The cutting blade of a bench plane for hardwood. It lies bevel down on a 45° bed, under a plate that is screwed to it. Positions are measured from the cutting edge.
- Common pattern, to interchange with bought blades: 44.5 mm wide, 2 mm thick, 11.1 mm slot, 25° bevel, up to 180 mm long.
- The plate's screw comes from below at 66.5 mm. Its 16 mm head must pass through the blade, then bridge the slot.
- A fixed 6 mm screw stands in the slot at 50 mm, and a 10.85 mm disc at 96.5 mm. The blade slides about 4 mm past both.
- Clamped with 1.0 kN at 12 mm.
- Must hold a keen edge, and be honed many times over years.
- The upper end is near the user's hand.
- 10,000 a year.

Edge life decides the material: O1 tool steel, hardened in oil to 60 HRC. The blank is pierced and cut from strip while soft, then both faces and the bevel are ground after hardening, so that the blade lies flat on its bed.

The 16 mm screw head needs a way through. A 17 mm eye at the slot's lower end, 36 mm from the edge, lets it in. The head then slides up to 66.5 mm, well clear of the eye, so a slack screw doesn't let the blade drop off.

The eye starts 27.5 mm from the edge, leaving solid steel there for years of honing. The slot runs up to 163 mm, far beyond the disc, so a shortened blade can still move down.

At 177 mm long it keeps within the pattern. The top corners are rounded with 30 and 12 mm radii for the hand, and the 3 mm radii where eye meets slot avoid sharp corners in hard steel.

The model, in CadQuery:

```python
"""Iron."""

import math

import cadquery as cq

IRON_HALF, IRON_T, IRON_L, BEVEL, SLOT_W, SLOT_TOP = 22.25, 2, 177, 25, 11.1, 163
EYE_S, EYE_D = 36, 17
IRON_OUTLINE = [(IRON_HALF, 0), (IRON_HALF, 147), (16, IRON_L)]


def both_sides(half):
    return half + [(-x, y) for x, y in reversed(half)]


def iron_holes():
    slot = (
        cq.Workplane("XY")
        .center(0, (EYE_S + SLOT_TOP) / 2)
        .slot2D(SLOT_TOP - EYE_S, SLOT_W, 90)
        .extrude(-IRON_T)
    )
    eye = cq.Workplane("XY").center(0, EYE_S).circle(EYE_D / 2).extrude(-IRON_T)
    corners = cq.selectors.BoxSelector(
        (-SLOT_W, EYE_S + 5, -IRON_T), (SLOT_W, EYE_S + EYE_D, IRON_T)
    )
    return slot.union(eye).edges("|Z").edges(corners).fillet(3)


blank = (
    cq.Workplane("XY")
    .polyline(both_sides(IRON_OUTLINE))
    .close()
    .extrude(-IRON_T)
    .edges("|Z").edges(">>Y[-2]").fillet(30)
    .edges("|Z").edges(">Y").fillet(12)
)

bevel = (
    cq.Workplane("YZ")
    .polyline([(0, 0), (0, -IRON_T), (IRON_T / math.tan(math.radians(BEVEL)), -IRON_T)])
    .close()
    .extrude(IRON_HALF + 1, both=True)
)

result = blank.cut(iron_holes()).cut(bevel)
```
